Datum: centre of a small servo's underside, Z up, in mm. This piece is the body's middle and holds its drive.
- Covers meet it at Z 7 and 24.6; section 40.2 × 20.2. The upper one opens 38.1 × 18.1; the lower has a recess 39 × 19, 0.7 deep, and in its +X end a cable notch 5.8 wide, to be closed at Z 6.3. Four 2 mm screws pass at (±17.6, ±7.6).
- Motor, 15.5 × 18: axis X -10.1, front face Z 21.3, nose 5 × 1. Its 3.8 mm pinion reaches Z 24.3.
- Potentiometer, 13 × 6: axis X 9.8, front face Z 21.3; screw ear at X 1.1, Z 15.3 to 16.9, for a 2 × 6 screw; 3 mm shaft upward.
- Output gear: turns about X 9.8 and rests at Z 29.8; bore there 5.08, tapered 0.5°.
- 1.5 mm gear pins: X -1.1 from Z 20.8; X -10.1 from Z 25.3.
- First wheel, on the nearer pin: 15.4 across, Z 23 to 24. Second gear, above the motor: 8 mm cup from Z 24.5, seat Z 28.4.
- Board top at Z 10.3, beside the motor.
- Output bearing load 95 N; 0 to 60 °C; 200,000 a year.

Every gear centre depends on this piece, so one moulding holds the motor, both pins and the output's lower bearing. ABS shrinks little, and coring from both ends leaves a 1.3 mm deck between two open rooms.

The motor's nose sits in a closed 5.03 mm bore, which sets the first mesh. A ribbed cradle steadies the can and leaves room for glue. The end pin stands directly over the motor pinion, so a hood bridges the pinion and grips the pin over about 2.6 mm. The hood is cut back where the first wheel meshes.

A 5 mm tower carries the output, and its 3.2 mm bore lets the potentiometer's shaft pass without touching. At 95 N, acting 2.1 mm above the plinth, the tower's root sees about 19 MPa. Ribs tie the plinth to three walls.

The screw holes are cored from both ends and meet half way, so each core stays short. Small lips on the upper rim register the cover with 0.02 mm of play a side.

CAD program (FreeCAD, mm):

```python
"""Middle case."""

import math
import FreeCAD as App
import Part
from FreeCAD import Vector

CASE_L = 40.2
CASE_W = 20.2
CORNER_R = 1.5
LOWER_SEAM = 7
UPPER_SEAM = 24.6
WALL, COVER_WALL, RIB, DRAFT = 1.2, 1.05, 1, 0.5
LIP_H, LIP_T, LIP_INSET, LIP_PLAY = 0.7, 0.8, 0.6, 0.1  # stepped lips at both seams
LEAD_IN, INSIDE_R = 0.3, 0.4
SOFT_R = 0.2
SCREW_X = 17.6
SCREW_Y = 7.6
SCREW_D = 2
POT_SCREW_L = 6
TIP_ROOM = 0.5
CLEAR_D = 2.2
PILOT_D = 1.7
POST_R = 2.1
PILOT_POST_R = 1.9
DECK_UNDER, DECK_TOP = 21.3, 22.6  # the gear deck is sunk below the upper seam
REGISTER_PLAY = 0.02  # a side, on the lips that set the top cover's bearings over the deck's
FAST = (20, 0.3, -0.3, 0.2)
MEDIUM = (22.5, 0.3, -0.3, 0.15)
FINAL = (22.5, 0.3, 0, 0.1)
STAGE_1 = (0.3, 10, 50, FAST)
STAGE_2 = (0.3, 11, 49, MEDIUM)
STAGE_4 = (0.5, 10, 33, FINAL)


def centres(stage):
    module, pinion_teeth, wheel_teeth, form = stage
    return module * ((pinion_teeth + wheel_teeth) / 2 + form[1] + form[2])


def wheel_tip(stage):
    module, _, wheel_teeth, form = stage
    return module * (wheel_teeth / 2 + 1 + form[2])


OUTPUT_X = 9.8
MIDDLE_X = OUTPUT_X - centres(STAGE_4)
END_X = MIDDLE_X - centres(STAGE_2)
MOTOR_X = MIDDLE_X - centres(STAGE_1)
END_PLAY, GAP = 0.1, 0.3  # at each thrust face; between pieces that needn't touch
WHEEL_1 = (23, 24)
MIDDLE_PIN = (20.8, 16)
END_PIN = (25.3, 12)
PIN_SEAT_D = 1.48
PIN_BOSS_D = 3.6
HOOD_R, HOOD_UNDER, HOOD_TOP, HOOD_BOSS_D, HOOD_BOSS_TOP, HOOD_DRAFT = 3.6, 24.6, 25.7, 3.4, 28.3, 3
TOWER_D = 5
TOWER_BORE = 3.2
TOWER_TOP = 29.8
PLINTH_D, PLINTH_FLAT, PLINTH_TOP, TOWER_RIB_H = 8.6, 2, 26.1, 2.4
MOTOR_D = 15.5
NOSE_D = 5
NOSE_PLAY, POCKET_PLAY = 0.03, 0.15  # the nose sets the first mesh; the pocket leaves room for the glue
POT_D = 13
POT_L = 6
POT_PLAY = 0.05
POT_EAR_X = -8.7
POT_EAR_T = 1.6
POT_SEAT_H = 2
BOARD_T = 1
BOARD_Z = 9.3
BOARD_RIBS_X = (0.4, OUTPUT_X)
BOARD_RIB_Y = 7.5
NOTCH = (5.8, 3)
CORNERS = [(sx * SCREW_X, sy * SCREW_Y) for sx in (1, -1) for sy in (1, -1)]
LIP_FOOT = LOWER_SEAM - LIP_H
POT_BACK = DECK_UNDER - POT_L
POT_SCREW_X, BOARD_TOP = OUTPUT_X + POT_EAR_X, BOARD_Z + BOARD_T
UP = Vector(0, 0, 1)


def box(z, length, width, height, x=0, y=0):
    """A straight box, centred on x and y, that stands on height z."""
    return Part.makeBox(length, width, height, Vector(x - length / 2, y - width / 2, z))


def cylinder(z, diameter, height, x=0, y=0):
    return Part.makeCylinder(diameter / 2, height, Vector(x, y, z))


def drafted_disc(z, diameter, height, x=0, y=0, angle=DRAFT):
    """A disc extruded up or down with draft: a positive angle narrows it on the way, a negative one widens it."""
    far = diameter / 2 - abs(height) * math.tan(math.radians(angle))
    return Part.makeCone(diameter / 2, far, abs(height), Vector(x, y, z), Vector(0, 0, math.copysign(1, height)))


def drafted_bar(z, length, width, height, x=0, y=0, angle=DRAFT):
    """A rectangle extruded up or down with draft."""
    a, b, rise = length / 2, width / 2, abs(height)
    shift = rise * math.tan(math.radians(angle))
    bar = Part.makeWedge(-a, 0, -b, -b + shift, -a + shift, a, rise, b, b - shift, a - shift)
    bar.rotate(Vector(0, 0, 0), Vector(1, 0, 0), math.copysign(90, height))
    bar.translate(Vector(x, y, z))
    return bar


def drafted_block(z, length, width, radius, height, x=0, y=0, angle=DRAFT):
    """A rounded rectangle extruded up or down with draft."""
    block = drafted_bar(z, length, width, height, x, y, angle)
    rise, foot = abs(height), min(z, z + height)
    far = radius - rise * math.tan(math.radians(angle))
    low, high = (radius, far) if height > 0 else (far, radius)
    for sx, sy, turn in ((1, 1, 0), (-1, 1, 90), (-1, -1, 180), (1, -1, 270)):
        centre = Vector(x + sx * (length / 2 - radius), y + sy * (width / 2 - radius), foot)
        corner = Part.makeBox(2 * radius, 2 * radius, rise, centre)
        corner.rotate(centre, UP, turn)
        quarter = Part.makeCone(low, high, rise, centre, UP, 90)
        quarter.rotate(centre, UP, turn)
        block = block.cut(corner).fuse(quarter)
    return block.removeSplitter()


def corner_posts(z, height, radius=POST_R):
    """Four posts, round toward the inside, that run out into the corners."""
    reach = 2 * radius
    size = 2 * (reach + radius)
    return [
        drafted_block(z, size, size, radius, height, x + math.copysign(reach, x), y + math.copysign(reach, y), -DRAFT)
        for x, y in CORNERS
    ]


def board_ribs(z, height, reach=2 * RIB):
    """Four ribs on the long walls that reach over the board's edges."""
    return [
        drafted_bar(z, RIB, reach, height, x, s * (BOARD_RIB_Y + reach / 2), -DRAFT)
        for x in BOARD_RIBS_X for s in (1, -1)
    ]


def pinion_room():
    """The motor pinion's room in the hood: the tip of the core pin that forms the nose's bore."""
    return drafted_disc(DECK_TOP, NOSE_D + NOSE_PLAY, HOOD_UNDER - DECK_TOP, MOTOR_X, 0, HOOD_DRAFT)


boss_foot, pin_boss_top, waist = POT_BACK + POT_EAR_T, WHEEL_1[0] - END_PLAY, (LIP_FOOT + UPPER_SEAM) / 2

# Wall between the seams, the lower lip, and the tongue that closes the cable notch
case = drafted_block(LOWER_SEAM, CASE_L, CASE_W, CORNER_R, UPPER_SEAM - LOWER_SEAM)
lip_inset = LIP_INSET + LIP_PLAY
lip = box(LIP_FOOT, CASE_L - 2 * lip_inset, CASE_W - 2 * lip_inset, LIP_H)
uprights = [e for e in lip.Edges if abs(e.CenterOfMass.z - LIP_FOOT - LIP_H / 2) < 0.01]
lip = lip.makeFillet(max(CORNER_R - lip_inset, 2 * INSIDE_R), uprights)
tongue = box(LIP_FOOT, WALL, NOTCH[0] - 2 * LIP_PLAY, LIP_H, (CASE_L - WALL) / 2)
case = case.fuse(lip).fuse(tongue).removeSplitter()

# Room under the deck, leaving screw posts, motor pocket, potentiometer seat and boss, and the board's back-stops
room = drafted_bar(LIP_FOOT, CASE_L - 2 * WALL, CASE_W - 2 * WALL, DECK_UNDER - LIP_FOOT)
room = room.makeFillet(INSIDE_R, [e for e in room.Edges if e.CenterOfMass.z > DECK_UNDER - 0.01])
room = room.cut(corner_posts(LIP_FOOT, DECK_UNDER - LIP_FOOT))

# The pocket is a cradle round a third of the motor and a rib on each of three walls
depth, cradle_end, pocket_d = DECK_UNDER - BOARD_Z, MOTOR_X + MOTOR_D / 4, MOTOR_D + POCKET_PLAY
pocket = drafted_disc(DECK_UNDER, pocket_d + 2 * WALL, -depth, MOTOR_X)
pocket = pocket.common(drafted_bar(DECK_UNDER, CASE_W, CASE_W, -depth, cradle_end + CASE_W / 2))
pocket = pocket.fuse(drafted_bar(DECK_UNDER, WALL, CASE_W, -depth, cradle_end + WALL / 2))
pocket = pocket.fuse(drafted_bar(DECK_UNDER, RIB, CASE_W, -depth / 2, MOTOR_X))
pocket = pocket.fuse(drafted_bar(DECK_UNDER, CASE_W, RIB, -depth / 2, MOTOR_X - WALL))
pocket = pocket.cut(drafted_disc(DECK_UNDER, pocket_d, -depth, MOTOR_X, 0, -DRAFT))
pocket = pocket.cut(drafted_disc(BOARD_Z, pocket_d + 2 * LEAD_IN, 2 * LEAD_IN, MOTOR_X, 0, 30))
room = room.cut(pocket)

seat_z = DECK_UNDER - POT_SEAT_H
seat = cylinder(seat_z, POT_D + GAP + 2 * RIB, POT_SEAT_H, OUTPUT_X)
seat = seat.fuse(box(seat_z, RIB, CASE_W, POT_SEAT_H, OUTPUT_X))
seat = seat.cut(cylinder(seat_z, POT_D + POT_PLAY, POT_SEAT_H, OUTPUT_X))
room = room.cut(seat)
room = room.cut(box(seat_z, PIN_BOSS_D - RIB, PIN_BOSS_D - RIB, POT_SEAT_H, MIDDLE_X + RIB))
room = room.fuse(drafted_disc(seat_z, POT_D + GAP, LEAD_IN, OUTPUT_X, 0, 30))
room = room.cut(drafted_disc(DECK_UNDER, 2 * SCREW_D, boss_foot - DECK_UNDER, POT_SCREW_X))
room = room.cut(drafted_bar(DECK_UNDER, SCREW_D, SCREW_D, boss_foot - DECK_UNDER, POT_SCREW_X - SCREW_D))
room = room.cut(board_ribs(BOARD_TOP + GAP, DECK_UNDER - BOARD_TOP - GAP))
case = case.cut(room)

# Well over the deck, leaving the screw posts; on its rim, four lips that register the top cover
inset, post = COVER_WALL + REGISTER_PLAY + LIP_T / 2, PILOT_POST_R + 2 * LIP_PLAY
well = drafted_bar(UPPER_SEAM, CASE_L - 2 * inset - LIP_T, CASE_W - 2 * inset - LIP_T, DECK_TOP - UPPER_SEAM)
well = well.cut(corner_posts(UPPER_SEAM, DECK_TOP - UPPER_SEAM))
case = case.cut(well)
for s in (1, -1):
    case = case.fuse(drafted_bar(UPPER_SEAM, 2 * (SCREW_X - post), LIP_T, LIP_H, 0, s * (CASE_W / 2 - inset), 3))
    case = case.fuse(drafted_bar(UPPER_SEAM, LIP_T, 2 * (SCREW_Y - post), LIP_H, s * (CASE_L / 2 - inset), 0, 3))

# Output tower, on a plinth that is flat toward the first wheel and ribbed toward three walls
tower = drafted_disc(TOWER_TOP, TOWER_D, DECK_TOP - TOWER_TOP, OUTPUT_X, 0, -DRAFT)
tower = tower.makeChamfer(SOFT_R, [e for e in tower.Edges if e.CenterOfMass.z > TOWER_TOP - 0.01])
plinth = drafted_disc(DECK_TOP, PLINTH_D, PLINTH_TOP - DECK_TOP, OUTPUT_X)
plinth = plinth.common(
    drafted_bar(DECK_TOP, CASE_W, CASE_W, PLINTH_TOP - DECK_TOP, OUTPUT_X - PLINTH_FLAT + CASE_W / 2)
)
cross_rib = box(DECK_TOP, RIB, CASE_W - 2 * inset, TOWER_RIB_H, OUTPUT_X)
end_rib = Part.makeBox(CASE_L / 2 - inset - OUTPUT_X, RIB, TOWER_RIB_H, Vector(OUTPUT_X, -RIB / 2, DECK_TOP))
case = case.fuse(tower).fuse(plinth).fuse(cross_rib).fuse(end_rib)
case = case.cut(drafted_disc(TOWER_TOP, TOWER_BORE, DECK_UNDER - TOWER_TOP, OUTPUT_X, 0, -DRAFT))

# Boss of the middle pin, and the hood that carries the end pin over the motor pinion, cut back for the first wheel
case = case.fuse(cylinder(DECK_TOP, PIN_BOSS_D, pin_boss_top - DECK_TOP, MIDDLE_X))
hood = drafted_disc(HOOD_TOP, 2 * HOOD_R, DECK_TOP - HOOD_TOP, END_X, 0, -HOOD_DRAFT)
hood = hood.cut(drafted_disc(DECK_TOP, 2 * (wheel_tip(STAGE_1) + GAP), HOOD_TOP - DECK_TOP, MIDDLE_X, 0, -DRAFT))
hood = hood.cut(pinion_room())
hood = hood.fuse(cylinder(HOOD_UNDER, HOOD_BOSS_D, HOOD_BOSS_TOP - HOOD_UNDER, END_X))
case = case.fuse(hood).removeSplitter()

# Bore for the motor's nose, closed all round, and the pin seats, each with a lead-in
case = case.cut(cylinder(DECK_UNDER, NOSE_D + NOSE_PLAY, DECK_TOP - DECK_UNDER, MOTOR_X))
case = case.cut(drafted_disc(DECK_UNDER, NOSE_D + NOSE_PLAY + 2 * SOFT_R, SOFT_R, MOTOR_X, 0, 45))
for x, top, foot in ((MIDDLE_X, pin_boss_top, MIDDLE_PIN[0]), (END_X, HOOD_BOSS_TOP, END_PIN[0])):
    case = case.cut(cylinder(foot, PIN_SEAT_D, top - foot, x))
    case = case.cut(drafted_disc(top, PIN_SEAT_D + 2 * SOFT_R, -SOFT_R, x, 0, 45))

# Screw holes, cored from both ends, and the pilot of the potentiometer screw
for end in (LIP_FOOT, UPPER_SEAM):
    for x, y in CORNERS:
        case = case.cut(drafted_disc(waist, CLEAR_D, end - waist, x, y, -DRAFT))
case = case.cut(drafted_disc(boss_foot, PILOT_D, POT_SCREW_L - POT_EAR_T + TIP_ROOM, POT_SCREW_X))

result = case.removeSplitter()
Part.show(result)
```
